A driverless stacker carries its battery in an open-topped steel bay between the rear body and the lifting mast. This part closes one side of the bay. Distances run forward from the truck's rear datum, heights from the floor.

- Joins the rear body's side at 425, where that is 995 high. A hatch opening in that side, 150 to 925 high, runs up to 425 too: the two meet only below and above it, and between them this part's edge bounds the opening.
- Closes the ends of two cross walls, at 430 to 450 and 870 to 890, and the edge of a floor 40 to 60 high. All end 435 from the truck's centre plane.
- Ahead of 890, a thick plate with its top at 80 runs on below and juts out sideways.
- Screens the mast's foot from the side as far as 1,050. The tilting mast comes out to 428 from the centre plane.
- Nothing beyond 450 from the centre plane.
- The mast's tilt cylinder pulls the rear cross wall forward with 10.7 kN at height 760; the mast's pivot pushes back equally at 150.
- Damp indoor air. 300 a year.

The bay's side has to tie two walls, a floor and the mast's base plate together, so it becomes one flat plate of S355 that is welded to all of them. Laser cutting gives the outline with no tool and no bend.

- Thickness is 10 mm. The cylinder and pivot forces make a couple of 10.7 × 0.61 = 6.5 kN·m. On the section at 890, 874 mm high above the base plate, that is only about 5 MPa, so strength leaves plenty in hand.
- The inner face lies on the wall ends at 435, which leaves 7 mm to the tilting mast. The outer face comes to 445.
- The lower edge is at 40, level with the floor's underside, up to 890. There it steps up to 80 and stands on the base plate.
- The plate runs on to 1,065, to screen the mast's foot.
- The top starts at 995, level with the body behind, and falls to 938 at the front, where the corner is rounded to 25 mm.

The model, in CadQuery:

```python
"""Bay side.

x = 0 is the inner face, 435 from the truck's centre plane, and x runs outward; y runs forward from the rear datum, z up from the floor.
"""

import cadquery as cq

SIDE = 10
FLOOR_Z = 40
SIDE_FRONT = 1065
SIDE_STEP_Z = 995
SIDE_FRONT_Z = 938
FRONT_WALL_Y = 870
WALL = 20
HATCH_Y = (55, 425)
AXLE_PLATE_Z, AXLE_PLATE = 30, 50
AXLE_PLATE_TOP = AXLE_PLATE_Z + AXLE_PLATE
FOOT_REAR = FRONT_WALL_Y + WALL


seam = HATCH_Y[1]
plate = (
    cq.Workplane("YZ")
    .polyline([
        (seam, FLOOR_Z),
        (FOOT_REAR, FLOOR_Z),
        (FOOT_REAR, AXLE_PLATE_TOP),
        (SIDE_FRONT, AXLE_PLATE_TOP),
        (SIDE_FRONT, SIDE_FRONT_Z),
        (seam, SIDE_STEP_Z),
    ])
    .close()
    .extrude(SIDE)
    .edges("|X").edges(">Y").edges(">Z")
    .fillet(25)
)

result = plate
```
